- Joins shaft and shell of a conveyor drum under a feed wagon; each drum has two.
- Datum: the drum's axis and the shell's end.
- Shell: steel tube, bore 87 mm. The disc's outer face lies 6 mm inside its end.
- Shaft: 25 mm bright steel bar, running right through.
- Both joints are permanent, and the drum is closed once the second disc is in.
- Peak torque 35 N m, reversing. Belt pull of about 700 N on each disc.
- Wet feed and washing.
- 600 a year.

Torque and pull are small, so the disc is designed for easy welding. It is laser-cut from 8 mm S235, thick enough to stand square on the shaft while it is tacked and not to dish with the heat.

The outside is 86.6 mm and the bore 25.2 mm. Both slide on by hand, and the gaps of 0.2 and 0.1 mm a side are closed by the seams. Set 6 mm inside the shell, the outer seam lies in a corner and doesn't stand proud of the end. If one disc took all 35 N m, a 3 mm seam round the shaft would see 2,800 / (π × 25 × 3) = 12 MPa.

An 8.5 mm hole, 30 mm from the axis, vents the drum. Without it, warm air trapped inside would blow through the last seam as it closes. The disc is zinc plated with the drum, after welding. Were the hole still open then, pickling acid, and later wash water, would get into the drum, and since the hole's edge ends 9 mm short of the shell, a pool of that depth would stay inside and rust it. So the hole is tapped M10, for which 8.5 mm is the core; once the welded drum is cold, and before it is plated, an M10 x 10 set screw in thread sealant closes each disc. The closed drum may only be electroplated, as it could burst in a hot zinc bath.

The model, in FreeCAD:

```python
"""Drum disc. The origin lies on the drum's axis, in the middle of the disc's thickness, 10 mm inside the shell's end; z runs along the axis."""

import FreeCAD as App
import Part
from FreeCAD import Vector

DRUM_D = 101
DRUM_T = 4
DRUM_DISC_T = 8
LAGGING_T = 3
DRUM_TUBE_D = DRUM_D - 2 * LAGGING_T
DRUM_SHAFT_D = 25


def rod(place, d, length):
    return Part.makeCylinder(d / 2, length, place)


def hole(place, d, depth=20):
    """A hole that reaches depth to both sides of its place."""
    return Part.makeCylinder(d / 2, 2 * depth, place - Vector(0, 0, depth))


disc = rod(Vector(0, 0, -DRUM_DISC_T / 2), DRUM_TUBE_D - 2 * DRUM_T - 0.4, DRUM_DISC_T)
disc = disc.cut(hole(Vector(0, 0, 0), DRUM_SHAFT_D + 0.2))
disc = disc.cut(hole(Vector(30, 0, 0), 8.5))  # vent, cut to the core of its M10 thread; a set screw closes it after welding

result = disc
Part.show(result)
```
